Behind a robot's elbow a belt drive and a loop of moving leads need a closed, splash-proof room. The mounting plate's outline is the tangent line round a 77 mm radius on the roll axis and a 52 mm radius 122 mm to the side. M4 threads, 9 mm deep, lie at 69 mm radius round the first centre, at 60°, 120°, 180°, 240° and 300°, and at 44 mm round the second, at 0° and ±90°. A gasket takes 1.2 mm. From the plate's face, a fixed drum of 59 mm radius stands 55 mm high on the roll axis. Out of it comes a plastic tube, 25 mm in diameter, that ends at 68 mm and turns ±190°; it needs a 25 × 35 × 7 shaft seal. The motor pulley, 60 mm across, is lower. Only hands load the cover. The year's need is 400.

The room is deep, with a seal housing on its back, so a casting suits it better than folded sheet. A356 in sand needs only a simple pattern and core for 400 a year.

The cover follows the plate's outline and stands 60 mm from it with 4 mm walls, which leaves 1 mm over the drum. Its back edge is rounded to 14 mm. The screw bosses are 55 mm deep, and straight ones would hold the core in its box. So they have the walls' draft of 1.2°, from 7.1 mm radius at the joint to 8.2 mm at the back. There they reach in to 60.8 mm from the roll axis, 1.8 mm clear of the drum.

Their heads are sunk to 22 mm above the plate, so M4 × 30 screws do and nothing stands out. On the roll axis a boss rises to 66 mm and takes the shaft seal in a 35 mm seat. Behind it a 25.2 mm bore lets the tube through. The tube ends 2 mm outside, so the seal's lip has full contact. The joint face is milled flat for the gasket. Its height is taken from the floor inside, 54.8 mm, which is probed first, and not from the back: a sand casting can be 1 mm out, and the cover would then rest on the drum and leave the gasket loose.

The part in CadQuery (millimetres):

```python
"""Belt cover. x runs along the roll axis, here called the J4 line, and y toward the motor pulley.
The plate's face lies at x = 148, and the cover rises from it toward -x."""

from math import acos, cos, radians, sin, tan
import cadquery as cq

DRAFT = 1.2  # on the cast walls, the seal housing and the screw bosses
BLEND = 4  # half of it rounds the foot of the seal housing
LEAD = 0.5  # chamfer on spigots, bores and shaft ends
GASKET_GAP = 1.2
COVER_STOCK = 2 + GASKET_GAP  # left on the joint face of a cast cover
CLEAR = {3: 3.4, 4: 4.5, 5: 5.5, 6: 6.6, 8: 9, 10: 11, 12: 13.5, 14: 15.5, 16: 18}


def polar(r, angle, x=0, y=0):
    return x + r * cos(radians(angle)), y + r * sin(radians(angle))


def lean(depth):
    return depth * tan(radians(DRAFT))


BARREL_X = (160, 300)
COVER_WALL = 4
J4_CENTRES, J4_PLATE = 122, 12
BELT_COVER, BELT_COVER_X, BELT_COVER_EDGE = [(0, 0, 77), (J4_CENTRES, 0, 52)], 88, 14  # y, z from the J4 line
LINER_SEAL, LINER_SEAL_X = (25, 35, 7), 82  # in a boss on the cover
BELT_COVER_SCREWS = [polar(69, a) for a in (60, 120, 180, 240, 300)] + [polar(44, a, J4_CENTRES) for a in (90, 0, -90)]
LINER_NECK = LINER_SEAL[0]

J4_PLATE_X = BARREL_X[0] - J4_PLATE
BELT_JOINT = J4_PLATE_X - GASKET_GAP
CAST_JOINT = BELT_JOINT + COVER_STOCK


def outline(level, wall=0):
    """The two circles of the cover joined by their tangents, drawn in by the wall and by the draft at this level."""
    by = wall + lean(CAST_JOINT - level)
    (x0, _, r0), (x1, _, r1) = BELT_COVER
    turn = acos((r0 - r1) / (x1 - x0))
    r0, r1 = r0 - by, r1 - by
    return (
        cq.Workplane("YZ", origin=(level, 0, 0))
        .moveTo(x0 + r0 * cos(turn), r0 * sin(turn))
        .threePointArc((x0 - r0, 0), (x0 + r0 * cos(turn), -r0 * sin(turn)))
        .lineTo(x1 + r1 * cos(turn), -r1 * sin(turn))
        .threePointArc((x1 + r1, 0), (x1 + r1 * cos(turn), r1 * sin(turn)))
        .close()
        .val()
    )


def tapered(start, end, edge, wall=0):
    """The outline at level start, drawn in by the draft up to level end, where its edge is rounded."""
    body = cq.Solid.makeLoft([outline(start, wall), outline(end, wall)], True)
    return cq.Workplane(obj=body).faces("<X").edges().fillet(edge)


# seal housing
housing = (
    cq.Workplane("ZY", origin=(BELT_COVER_X + 1, 0, 0))
    .circle(LINER_SEAL[1] / 2 + 5)
    .extrude(BELT_COVER_X + 1 - LINER_SEAL_X, taper=DRAFT)
    .faces("<X").edges().fillet(2)
)
foot = cq.selectors.BoxSelector(
    (BELT_COVER_X - 0.1, -23, -23), (BELT_COVER_X + 0.1, 23, 23), boundingbox=True
)
skin = tapered(BELT_JOINT, BELT_COVER_X, BELT_COVER_EDGE).union(housing).edges(foot).fillet(BLEND / 2)

# the room under the cover, less the screw bosses
boss_r = 7
boss_height = J4_PLATE_X + 3 - BELT_COVER_X
bosses = (
    cq.Workplane("YZ", origin=(BELT_COVER_X, 0, 0))
    .pushPoints(BELT_COVER_SCREWS)
    .circle(boss_r + lean(boss_height))
    .extrude(boss_height, taper=DRAFT)  # widest at the back, so that the core leaves its box
)
core = tapered(CAST_JOINT, BELT_COVER_X + COVER_WALL, BELT_COVER_EDGE - COVER_WALL, COVER_WALL).cut(bosses)

# seal seat and liner bore
seat_r, bore_r = LINER_SEAL[1] / 2, (LINER_NECK + 0.2) / 2
seat_floor = LINER_SEAL_X + LINER_SEAL[2]
seal_bore = (
    cq.Workplane("XY")
    .polyline([
        (LINER_SEAL_X - 0.5, 0),
        (LINER_SEAL_X - 0.5, seat_r + LEAD),
        (LINER_SEAL_X, seat_r + LEAD),
        (LINER_SEAL_X + LEAD, seat_r),
        (seat_floor, seat_r),
        (seat_floor, bore_r + LEAD),
        (seat_floor + LEAD, bore_r),
        (seat_floor + COVER_WALL, bore_r),
        (seat_floor + COVER_WALL, 0),
    ])
    .close()
    .revolve(360, (0, 0, 0), (1, 0, 0))
)

# screws, with their heads sunk from the outside
screw_plane = cq.Plane(origin=(BELT_COVER_X, 0, 0), xDir=(0, 1, 0), normal=(-1, 0, 0))
cover = (
    skin.cut(core)
    .cut(seal_bore)
    .copyWorkplane(cq.Workplane(screw_plane))
    .pushPoints(BELT_COVER_SCREWS)
    .cboreHole(CLEAR[4], 8, J4_PLATE_X - BELT_COVER_X - 22)
)

result = cover
```
